- Front half of a pipette's handle, holding keys, display and drive; 3,000 a year.
- Datum: drive axis; y backward, z up from the cone ends (mm).
- Rear shell: meets it on the plane y = 0.15 (z − 115), up to z = 249.5.
- Neck ring: covers a 19.4 spigot, z 109 to 115, round the chassis's 17 foot.
- Drive: reaches y = −14, its wiring y = −17, up to z = 176. Chassis lugs: front y = −1, holes (±9.2, 151).
- Main board: front y = 0, 1.2 thick, 30.2 wide from z = 204 to 233, holes (±12.3, 205). Display: 26 × 20.6 × 4, centre z = 224.6.
- Bezel: egg-shaped, 31.7 wide, z 195 to 239.3, back y = −5.6; traps a 0.8 silicone mat.
- Start button: 8.4 across, z = 188.2. Eject keys: 7 × 11.8, (±11.5, 194.6). Flange fronts: y = −2.
- In the seam: 3 mm contacts, z = 217; 4 × 8.6 socket, z = 230.
- Thumb rests below the start button, pressing 5 N. Wiped with 70% ethanol.

The thumb needs a rest and the drive needs depth, both just below the start button. One bulge serves both: the front swells to y = −24 at z = 172, then falls back to −7.3 at z = 189, leaving a shelf under the button.

The shell is moulded in PC-ABS with 2 mm walls. Seats, key openings and screw posts all run front to back, the way the mould opens, so no slides are needed.

The mat's seat is 0.65 mm deep for a 0.8 mm web. The bezel therefore squeezes the silicone by 0.15 mm, which closes the keypad against wiping fluid. Round each button a rim ends at y = −2.2, so the flange floats 0.2 mm and the switch is not held pressed.

Posts 4.6 mm across meet the board and the chassis lugs, and their holes, 1.7 mm across at the bottom, take 2.2 mm thread-forming screws from behind. A lip 1.2 mm high enters the rear shell and keeps the two rims in line.

Inside a plain 2 mm wall the main board would not reach its posts: it is 30.2 mm wide, and at y = 0 the room is only 29.6 mm wide at z = 204 and 29.4 mm at z = 233. The board would stop up to 1.4 mm short, which leaves the keys slack. Its outline, 0.3 mm larger at each side, is therefore cut into the wall from y = 0 back; about 1.6 mm of wall remains.

From about z = 214 up to its top corners, the bezel is wider than the flat that the shoulders leave it. On bare shoulders its edges would stand out by up to 1.5 mm, over a gap up to 1.6 mm deep that traps fluid. A ledge under the bezel's whole outline, raised to y = −5.6, fills that gap.

Between the bezel's seat and each eject key's opening a wall of full height would thin to 0.2 mm, which will not mould. Wherever it would be under 0.8 mm thick, a round cut 4.6 mm across takes it down to the seat, y = −5.6; the opening below still guides the key over 3.4 mm.

CAD program (build123d, mm):

```python
"""Front shell."""

import math
from functools import cache
from itertools import accumulate
from build123d import *

DRAFT = 0.6
PILOT_D = 1.8
BOSS_D = 4.6
GRIP_Z = 115
SPIGOT_D = 19.4
SPIGOT_Z = 109
FOOT_D = 17
LUG_X, LUG_Z, LUG_T = 9.2, 151, 2
HANDLE = [
    (GRIP_Z, 11.5, -11.5, 11.5, 2, 2),
    (128, 12.3, -13.5, 13.5, 2.1, 2.1),
    (145, 13.5, -17.5, 18, 2.3, 2.4),
    (162, 14.9, -22, 23.5, 2.55, 2.8),
    (172, 15.7, -24, 25, 2.45, 3),
    (177, 16.1, -23.5, 25, 2.35, 3),
    (180, 16.3, -19.5, 25, 2.35, 3),
    (182, 16.5, -12.5, 25, 2.7, 3),
    (184.5, 16.7, -8.5, 25, 3.4, 3),
    (189, 17.1, -7.3, 25, 4.2, 3.2),
    (203, 18.2, -7.2, 25, 5.2, 4.5),
    (221, 19, -7.2, 25, 6, 4.5),
    (236, 18.3, -7, 25, 5.5, 4.5),
    (240.5, 17.7, -4.5, 25, 4.5, 4.5),
    (244.5, 16.6, 3, 25, 3.3, 4.5),
    (247.5, 13.5, 11, 24.7, 2.8, 3.5),
    (249.5, 8, 17, 23.5, 2.5, 2.5),
]
WALL, LIP_H, SEAM_SLOPE = 2, 1.2, 0.15
FACE_Y, BEZEL_Y, FLOOR_Y, SEAT_Y = -7.7, -5.6, -3.6, -2
KEYPAD_Z = (198.2, 212.9)
START_D, START_Z, EJECT_KEY, EJECT_KEY_AT = 8.4, 188.2, (3.5, 5.9), (11.5, 194.6)
KEY_PLAY = 0.15
KEY_FLOAT = 0.2
MAT_T = 0.8
DISPLAY, DISPLAY_Z = (26, 20.6, 4), 224.6
BOARD_SCREW = (12.3, 205)
BOARD_EDGE = [(12.8, 183.5), (13.9, 192), (15.1, 204), (15.1, 233), (12.5, 237)]
BOARD_CORNERS = BOARD_EDGE + [(-x, z) for x, z in BOARD_EDGE[::-1]]
CONTACT_Z = 217
CONTACT_NECK = 3
SOCKET_Z = 230
SOCKET = (4, 8.6)


def level(z):
    return Plane.XY.offset(z)


def facing(y):
    """The plane for outlines seen from the front; its normal points at the user."""
    return Plane.XZ.offset(-y)


def post(x, z, d, y0, y1, draft=DRAFT):
    """A round post or core pin along y, d across at y0 and widening toward y1."""
    length = abs(y1 - y0)
    plane = Plane((x, y0, z), x_dir=(1, 0, 0), z_dir=(0, y1 - y0, 0))
    if not draft:
        return Solid.make_cylinder(d / 2, length, plane)
    return Solid.make_cone(d / 2, d / 2 + length * math.tan(math.radians(draft)), length, plane)


def brick(x, y, z):
    """A box between two values on each axis."""
    return Solid.make_box(*(abs(b - a) for a, b in (x, y, z)), Plane((min(x), min(y), min(z))))


def bisect(run, s):
    """How many of the rising values in run lie at or below s."""
    return sum(value <= s for value in run)


def seam(z):
    """Where the two shells meet: a plane that leans back."""
    return SEAM_SLOPE * (z - GRIP_Z)


@cache
def stations(wall=0.0, count=50):
    """HANDLE at even steps on curves that never overshoot it, moved inward by wall."""
    steps = [math.hypot(b[0] - a[0], max(abs(v - u) for u, v in zip(a[1:4], b[1:4]))) for a, b in zip(HANDLE, HANDLE[1:])]
    rates = [[(v - u) / h for u, v in zip(a, b)] for a, b, h in zip(HANDLE, HANDLE[1:], steps)]
    slopes = [rates[0], *([2 * p * q / (p + q) if p * q > 0 else 0 for p, q in zip(a, b)] for a, b in zip(rates, rates[1:])), rates[-1]]
    run, rows = [0, *accumulate(steps)], []
    for s in (run[-1] * i / (count - 1) for i in range(count)):
        k = min(bisect(run, s), len(steps)) - 1
        t, h = (s - run[k]) / steps[k], steps[k]
        rows.append([(1 + 2 * t) * (1 - t) ** 2 * a + t * (1 - t) ** 2 * h * p + t * t * (3 - 2 * t) * b + t * t * (t - 1) * h * q
                     for a, b, p, q in zip(HANDLE[k], HANDLE[k + 1], slopes[k], slopes[k + 1])])
    inner = []
    for k, row in enumerate(rows):
        a, b = rows[max(k - 1, 0)], rows[min(k + 1, count - 1)]
        leans = [math.atan2(out * (a[i] - b[i]), b[0] - a[0]) for i, out in ((1, 1), (2, -1), (3, 1))]
        drop = wall * max(0, *map(math.sin, leans)) - wall * max(0, 1 - k / 3)
        sizes = [v - out * min((wall - max(drop, 0) * math.sin(lean)) / math.cos(lean), 1.1 * wall) for v, out, lean in zip(row[1:4], (1, -1, 1), leans)]
        inner.append((row[0] - drop, *sizes, *row[4:]))
    return inner


def arch(z, half, y0, y1, n):
    """Half a section, from the seam at y0 to the crown at y1; n is 2 for an ellipse and more for a fuller one."""
    lean, fine = 0.04 * (n - 2) * min(abs(y1 - y0), half) / 2, []
    for k in range(201):
        cos, rise = math.cos(k * math.pi / 200), math.sin(k * math.pi / 200) ** (2 / n) if 0 < k < 200 else 0
        fine.append(Vector((half - lean * rise) * math.copysign(abs(cos) ** (2 / n), cos), y0 + (y1 - y0) * rise, z))
    run = [0, *accumulate((b - a).length for a, b in zip(fine, fine[1:]))]
    spots = [(bisect(run, s := run[-1] * k / 16) - 1, s) for k in range(1, 16)]
    points = [fine[0], *(fine[i] + (fine[i + 1] - fine[i]) * ((s - run[i]) / (run[i + 1] - run[i])) for i, s in spots), fine[-1]]
    ways = [Vector(-lean, way * (y1 - y0), 0).normalized() * (run[-1] / 16) for way in (1, -1)]
    return Wire([Edge.make_spline(points, ways, parameters=list(range(17)), scale=False), Edge.make_line(fine[-1], fine[0])])


@cache
def skin(side, wall=0.0):
    """The solid front (-1) or rear (1) half of the handle; with wall, the room in it, which reaches past the seam."""
    past = (LIP_H + 0.2 if side < 0 else -0.5) * wall / WALL
    return Solid.make_loft([arch(z, half, seam(z) + past, *((front, full) if side < 0 else (back, round_)))
                            for z, half, front, back, full, round_ in stations(wall)])


def lip(wall, y0, y1):
    """All within the rim, from wall under the skin, between y0 and y1 behind the seam."""
    right = [Vector(half, seam(z) + y0, z) for z, half, *_ in stations(wall)]
    left = [Vector(-p.X, p.Y, p.Z) for p in right]
    rim = Wire([Edge.make_spline(right), Edge.make_line(right[-1], left[-1]), Edge.make_spline(left[::-1]), Edge.make_line(left[0], right[0])])
    return Solid.extrude(Face(rim), (0, y1 - y0, 0))


def outline(points, radii, grow):
    """A face bounded by arcs through points (corner, middle, corner, ...), with its corners rounded, grown all round."""
    ends = [*points, points[0]]
    with BuildSketch(mode=Mode.PRIVATE) as sketch:
        with BuildLine():
            for k in range(0, len(points), 2):
                ThreePointArc(*ends[k:k + 3])
        make_face()
        for corner, radius in zip(points[::2], radii):
            fillet(sketch.vertices().sort_by_distance((*corner, 0))[0], radius)
    arcs = [Edge.make_three_point_arc(*(p + (p - arc.arc_center).normalized() * grow * (1 if bulges(arc, sketch.face()) else -1) for p in (arc @ 0, arc @ 0.5, arc @ 1))) for arc in sketch.edges()]
    face = Face(Wire(arcs))
    return face if face.normal_at().Z > 0 else -face


def bulges(arc, face):
    return face.is_inside(arc @ 0.5 + (arc.arc_center - arc @ 0.5).normalized() * 0.05)


def bezel_outline(grow=0):
    return outline([(14.8, 236.9), (0, 239.3), (-14.8, 236.9), (-13.9, 211.5), (0, 187), (13.9, 211.5)], (4, 4, 11.2), grow)


def keypad_outline(grow=0):
    """Just round the three setting keys."""
    return outline([(11.3, 212.1), (0, KEYPAD_Z[1]), (-11.3, 212.1), (-9, 204.3), (0, 195), (9, 204.3)], (1.5, 1.5, 7.5), grow)


def board_outline(grow=0):
    """The main board, wider by grow at each side."""
    return Face(Wire.make_polygon([(x + math.copysign(grow, x), z, 0) for x, z in BOARD_CORNERS]))


def oval(radii, x, z, grow=0):
    return Pos(x, z) * Face(Wire.make_ellipse(radii[0] + grow, radii[1] + grow))


def slab(face, y0, y1):
    """An outline of the face, drawn out from y0 to y1."""
    return Solid.extrude(facing(y0) * face, (0, y1 - y0, 0))


def drafted(shape, y0, y1, draft=1):
    """The same with draft: shape(grow) has its size at y0 and widens toward y1."""
    return Solid.make_loft([facing(y) * shape(grow).outer_wire() for y, grow in ((y0, 0), (y1, abs(y1 - y0) * math.tan(math.radians(draft))))], ruled=True)


def block(x, z, w, h, r, y0, y1, draft=1):
    """A rounded box along y, w x h at y0 and widening toward y1."""
    with BuildSketch(mode=Mode.PRIVATE) as sketch:
        RectangleRounded(w, h, r)
    face = facing(y0) * Pos(x, z) * sketch.face()
    return Solid.extrude_taper(face if y1 < y0 else -face, (0, y1 - y0, 0), -draft)


BUTTONS = [((START_D / 2,) * 2, 0, START_Z), *((EJECT_KEY, side * EJECT_KEY_AT[0], EJECT_KEY_AT[1]) for side in (-1, 1))]
SHELL_SCREWS = [(side * x, z, seat, length) for side in (-1, 1) for x, z, seat, length in ((*BOARD_SCREW, 17.6, 22), (LUG_X, LUG_Z, 10.5, 16))]


def seam_notches(side):
    """Half seats in the rim for the two charging contacts and the adapter's socket."""
    seats = [Solid.make_cylinder(CONTACT_NECK / 2 + 0.05, 8, Plane((way * 14, seam(CONTACT_Z), CONTACT_Z), z_dir=(way, 0, 0))) for way in (-1, 1)]
    thick, wide = (size / 2 + 0.1 for size in SOCKET)
    seats.append(Pos(0, seam(SOCKET_Z), SOCKET_Z) * brick((14, 22), (-thick, thick), (-wide, wide)))
    reach = CONTACT_NECK / 2 + 0.05
    return seats + [brick((way * 14, way * 22), (seam(CONTACT_Z), seam(CONTACT_Z) - 2 * side), (CONTACT_Z - reach, CONTACT_Z + reach)) for way in (-1, 1)]


def spigot(side):
    """Half of the round spigot that the neck ring covers."""
    return Solid.make_cylinder(SPIGOT_D / 2, GRIP_Z + 0.5 - SPIGOT_Z, level(SPIGOT_Z)) & brick((-12, 12), (0, side * 12), (SPIGOT_Z, GRIP_Z + 1))


FOOT_ROOM = Solid.make_cylinder(FOOT_D / 2 + 0.1, SPIGOT_Z + 10)


def front_recesses():
    """What the face sinks into the front shell: the seats of the bezel and of the key mat."""
    seat = BEZEL_Y + MAT_T - 0.15
    thin = [post(side * 9.1, 199.2, 4.6, BEZEL_Y, -9) for side in (-1, 1)]  # where the wall beside an eject key would be under 0.8
    return [slab(bezel_outline(0.1), BEZEL_Y, -9), slab(keypad_outline(1.3), seat, -9), brick((-11.5, 11.5), (seat, -9), (KEYPAD_Z[1] - 1, KEYPAD_Z[1] + 1.6)), *thin]


@cache
def make_front_shell():
    with BuildPart() as inside:
        add(drafted(lambda grow: bezel_outline(1.5 + grow), FLOOR_Y, FACE_Y))
        add([drafted(lambda grow: oval(*button, 1.3 + grow), SEAT_Y - KEY_FLOAT, -12) for button in BUTTONS])
        add([post(x, z, BOSS_D, 0 if z > LUG_Z else -LUG_T / 2, -18) for x, z, _, _ in SHELL_SCREWS])
        add([block(side * 15.8, 229, 4.4, 1.3, 0.3, 0, FACE_Y) for side in (-1, 1)])  # rests for the board
    with BuildPart() as openings:
        add([FOOT_ROOM, *seam_notches(-1), *front_recesses()])
        add(drafted(lambda grow: board_outline(0.3 + grow), 0, 5))  # lets the main board reach its posts
        add(slab(keypad_outline(0.3), -9, FLOOR_Y + 0.5))
        add(block(0, DISPLAY_Z, DISPLAY[0] + 0.3, DISPLAY[1] + 0.3, 0.8, BEZEL_Y - 0.1, 6, DRAFT))
        add([drafted(lambda grow: oval(*button, KEY_PLAY + grow), FACE_Y - 3, 13, DRAFT) for button in BUTTONS])
        add([post(x, z, PILOT_D - 0.1, seat - length - (0.5 if z > LUG_Z else 4), 1) for x, z, seat, length in SHELL_SCREWS])
    with BuildPart() as shell:
        add([skin(-1), lip(WALL / 2 + 0.05, -0.5, LIP_H), spigot(-1)])
        add(drafted(bezel_outline, FACE_Y, FLOOR_Y))  # the bezel's ledge; the seat's recess cuts it to height
        add(skin(-1, WALL).cut(inside.part), mode=Mode.SUBTRACT)
        add(openings.part, mode=Mode.SUBTRACT)
    return shell.part


result = make_front_shell()
```
